- Clamps a silica window, 25 mm across and 3 mm thick, up against its seal in an aluminium block, above open water.
- Datum: the block's lower face, z = 0, on the bore's axis; z up.
- Bore: threaded M30 × 1 for the first 7.5 mm, then 29 mm wide up to a flat seat at z = 9.
- Seal: a 2 mm O-ring in a groove 1.4 mm deep in that seat, on a radius of 11 mm. It wants 20 to 25 % of squeeze, however hard the part is tightened.
- Light: a beam 14 mm wide crosses the seat's centre, leaning up to 20°.
- Nothing may stand below z = 0.
- The glass is swabbed from below at service. Drops must not cling in front of it.
- Pressure behind the glass: up to 0.3 bar, 11 N.
- 600 a year, in damp air and spray.

The seal's squeeze mustn't depend on the fitter's hand, so the ring itself stops on the seat. It is 9 mm high, with a cup 3.15 mm deep for the 3 mm glass. The O-ring then has 1.4 + 0.15 = 1.55 mm, a squeeze of 22 %.

I turn it from acetal, which is softer than the silica it holds and doesn't mind water. The squeezed O-ring presses the glass down with roughly 1.5 N per mm of its 69 mm, about 100 N, and the pressure adds 11 N. Under the seal the ledge is 3.9 mm thick, so some 115 N shears 270 mm² at about 0.4 N/mm². Acetal bears tens of N/mm², so strength isn't the question.

The thread is 4.5 mm long. Above it a 28.6 mm nose passes the plain bore.

Under the glass the opening starts at 19 mm and flares to 24 mm. At the mouth the leaning beam's edge is 10.7 mm off axis, inside the 12 mm radius. The flare also sheds drops and lets a swab reach the glass. A slot 2 mm wide and 1.5 mm deep takes a ring spanner, so nothing protrudes.

The model, in CadQuery:

```python
"""Window ring. Cups the window and screws up against the seat, M30 x 1. Its flared mouth passes the slanted beam, sheds drops and admits a swab."""

import cadquery as cq

LEAD_IN = 0.5
BLOCK_FLANGE = 8
WINDOW_D = 25
WINDOW_T = 3
WINDOW_SEAT = 1
RING_THREAD, RING_THREAD_L, RING_NOSE, RING_BORE, RING_MOUTH, RING_SLOT = 30, 4.5, 28.6, 19, 24, (2, 1.5)


def turned(*points):
    """A solid of revolution from (radius, height) corners."""
    return cq.Workplane("XZ").polyline(points).close().revolve(360, (0, 0), (0, 1))


RING_H = BLOCK_FLANGE + WINDOW_SEAT
RING_RECESS = WINDOW_T + 0.15


def ring_outline():
    """(radius, height) from the nose down to the outer face."""
    r, n, t = RING_THREAD / 2, RING_NOSE / 2, RING_THREAD_L
    return [(n - 0.3, RING_H), (n, RING_H - 0.3), (n, t), (r, t - r + n), (r, 0)]


cup, floor = WINDOW_D / 2 + 0.2, RING_H - RING_RECESS
part = turned(
    *ring_outline(),
    (RING_MOUTH / 2, 0),
    (RING_BORE / 2, floor - 1),
    (RING_BORE / 2, floor),
    (cup, floor),
    (cup, RING_H - LEAD_IN),
    (cup + LEAD_IN, RING_H),
)
part = part.cut(cq.Workplane("XY").box(2 * RING_THREAD, *RING_SLOT, centered=(True, True, False)))  # for a ring spanner

result = part
```
